Under each motor of a spraying drone hangs a tube with a spray nozzle at its foot. The part to design joins that tube to the motor's clamp.

Datum: the arm's axis, straight above the nozzle; x along the arm, z up.
- The clamp has two jaws side by side, 9 mm thick together, reaching down to z = -27. M3 holes run through them in y at x = -12 and 12, z = -22.5.
- A third screw at x = 0, same height, closes the jaws. Its head and nut stand out on both sides and must stay reachable.
- Nozzle tube: 16 mm outside, 13 mm inside, top end at z = -33. It should hang plumb without play.
- A 20 N knock from any side at z = -232.
- Vibration from the rotor, pesticide, washing.
- Four per aircraft, 4,000 a year.

I mould it in PA6-GF30, as a sleeve for the tube with a fork on top. The fork's cheeks, 2.5 mm thick, straddle the jaws, and two M3 screws go through cheeks and jaws together. A gap of more than 9 mm in the middle of each cheek leaves the jaws' own screw free.

The sleeve runs down to z = -73, so it holds 40 mm of the tube, which is bonded in. Its bore is 16.1 mm at the top and opens to 16.8 mm at the mouth. That taper lets the core out and gives the glue room, while the tight upper end and a shoulder at z = -33 locate the tube.

A knock makes 20 N x 210 mm = 4.2 N m at the screws. Sideways, the cheeks take it as a pair of forces 11.5 mm apart, about 365 N each. Shared by two screws, that presses on the holes with 365/(2 x 3 x 2.5) = 24 MPa, which the nylon bears.

CAD program (CadQuery, mm):

```python
"""Drop hanger. A sleeve with a fork that straddles the mount's jaws."""

import math
import cadquery as cq

DRAFT = 1
M3_CLEAR = 3.4
JAW_T, JAW_GAP, JAW_Z, JAW_SCREW_Z, JAW_PITCH = 3.5, 2, -27, -22.5, 12  # the middle screw clamps metal on metal, the other two hold the drop hanger
DROP_D = 16
DROP_BORE = 13
DROP_TOP = -33
HANGER_D, HANGER_END, HANGER_T, HANGER_L = 20.5, -73, 2.5, 36


def tan(degrees):
    return math.tan(math.radians(degrees))


jaw, floor = JAW_GAP / 2 + JAW_T, JAW_Z - 0.3 - HANGER_T

plate = (
    cq.Workplane("XY", origin=(0, 0, floor))
    .placeSketch(cq.Sketch().rect(HANGER_L, 23).vertices().fillet(5))
    .extrude(HANGER_T, taper=DRAFT)
)

fork_outline = (
    cq.Sketch()
    .polygon([
        (-HANGER_L / 2 + 1, floor),
        (HANGER_L / 2 - 1, floor),
        (HANGER_L / 2 - 1.4, -18.5),
        (-HANGER_L / 2 + 1.4, -18.5),
        (-HANGER_L / 2 + 1, floor),
    ])
    .vertices(">Y")
    .fillet(2)
)
fork = (
    cq.Workplane("YZ")
    .polyline([(jaw, floor + 1), (jaw + HANGER_T, floor + 1), (jaw + HANGER_T, -18.5), (jaw + 0.1, -18.5)])
    .close()
    .extrude(HANGER_L / 2 - 1, both=True)
    .mirror("XZ", union=True)
    .intersect(cq.Workplane("XZ").placeSketch(fork_outline).extrude(20, both=True))
)

# room for the middle screw
screw_room = (
    cq.Workplane("XZ")
    .polyline([(-4.6, floor + HANGER_T), (4.6, floor + HANGER_T), (4.8, -18), (-4.8, -18)])
    .close()
    .extrude(12, both=True)
)

sleeve_r = (HANGER_D + 0.5) / 2
sleeve = (
    cq.Workplane("XZ")
    .polyline([(0, floor), (sleeve_r, floor), (sleeve_r - (floor - HANGER_END) * tan(0.6), HANGER_END), (0, HANGER_END)])
    .close()
    .revolve(360, (0, 0), (0, 1))
)

bore = (
    cq.Workplane("XZ")
    .polyline([
        (0, floor),
        (DROP_BORE / 2 - (floor - DROP_TOP) * tan(DRAFT), floor),
        (DROP_BORE / 2, DROP_TOP),
        (DROP_D / 2 + 0.05, DROP_TOP),
        (DROP_D / 2 + 0.42, HANGER_END),
        (0, HANGER_END),
    ])
    .close()
    .revolve(360, (0, 0), (0, 1))
)

jaw_screws = (
    cq.Workplane("XZ")
    .pushPoints([(-JAW_PITCH, JAW_SCREW_Z), (JAW_PITCH, JAW_SCREW_Z)])
    .circle(M3_CLEAR / 2)
    .extrude(10, both=True)
)

result = plate.union(fork).cut(screw_room).union(sleeve).cut(bore).cut(jaw_screws)
```
